A slender compression spring, 340 mm long when free and 14 mm inside, balances an air lift and would buckle without support from within. Heights count from its lower seat, a plate 9 mm thick with a central bore 11 mm across and 6 mm deep, whose floor has a hole countersunk from below for an M3 screw; the upper seat travels between 157 and 207 mm, and an 8 mm steel pin on the spring's axis hangs 58 mm down from it. The support is fixed to the lower seat, must keep hold of the pin over the whole travel, and rubs lightly on spring and pin all day in a cleanroom at 20 to 25 °C, with 60 units built a year.

Spring and pin are both steel and both rub on this guide, so it is turned from acetal rod, which slides on steel without grease.

The rod is 13 mm across and leaves the spring 0.5 mm all round: too little for it to buckle, enough for it to move. It stands 154 mm high, 3 mm short of the upper seat at its lowest. The nose is tapered so that the coils do not catch on it.

With the seat at 207 mm, the pin's tip is at 149 and still 5 mm inside the guide. With the seat at 157, it is 55 mm inside. The bore is therefore 57 mm deep, and at 8.5 mm across it leaves the pin 0.25 mm all round. A wall of 2.25 mm remains.

A spigot 10.9 mm across and 6 mm long centres the guide in the lower seat. One M3 screw from below holds it there.

The model, in CadQuery:

```python
"""Spring guide."""

import cadquery as cq

PITCH = {2: 0.4, 2.5: 0.45, 3: 0.5, 4: 0.7, 5: 0.8, 6: 1}
SLIP = 0.04
BASE_TOP = 85
BALANCE_Z = (-76, 111)
GUIDE, GUIDE_BORE, GUIDE_SPIGOT = (13, 154), (8.5, 57), (11, 6)  # across and long
GUIDE_SCREW = (3, 10)  # ISO10642, across and long
GUIDE_SCREW_SEAT = (0, 0, -BASE_TOP - BALANCE_Z[0])


def tap(seat, d, length):
    """Tapped hole, upwards: the thread runs 1.5 pitches past the screw's tip, and the drill 3 more."""
    thread = cq.Workplane("XY", origin=seat).circle(d / 2).extrude(length + 1.5 * PITCH[d])
    drill = cq.Workplane("XY", origin=seat).circle((d - PITCH[d]) / 2).extrude(length + 4.5 * PITCH[d])
    return thread.union(drill)


(d, long), spigot, end = GUIDE, GUIDE_SPIGOT[0] - 2 * SLIP, -GUIDE_SPIGOT[1]
result = (
    cq.Workplane("XZ")
    .polyline([
        (0, end),
        (spigot / 2 - 0.3, end),
        (spigot / 2, end + 0.8),
        (spigot / 2, 0),
        (d / 2, 0),
        (d / 2, long - 2),
        (d / 2 - 0.75, long),
        (0, long),
    ])
    .close()
    .revolve(360, (0, 0, 0), (0, 1, 0))
    .faces(">Z")
    .workplane()
    .hole(*GUIDE_BORE)
    .cut(tap(GUIDE_SCREW_SEAT, *GUIDE_SCREW))
)
```
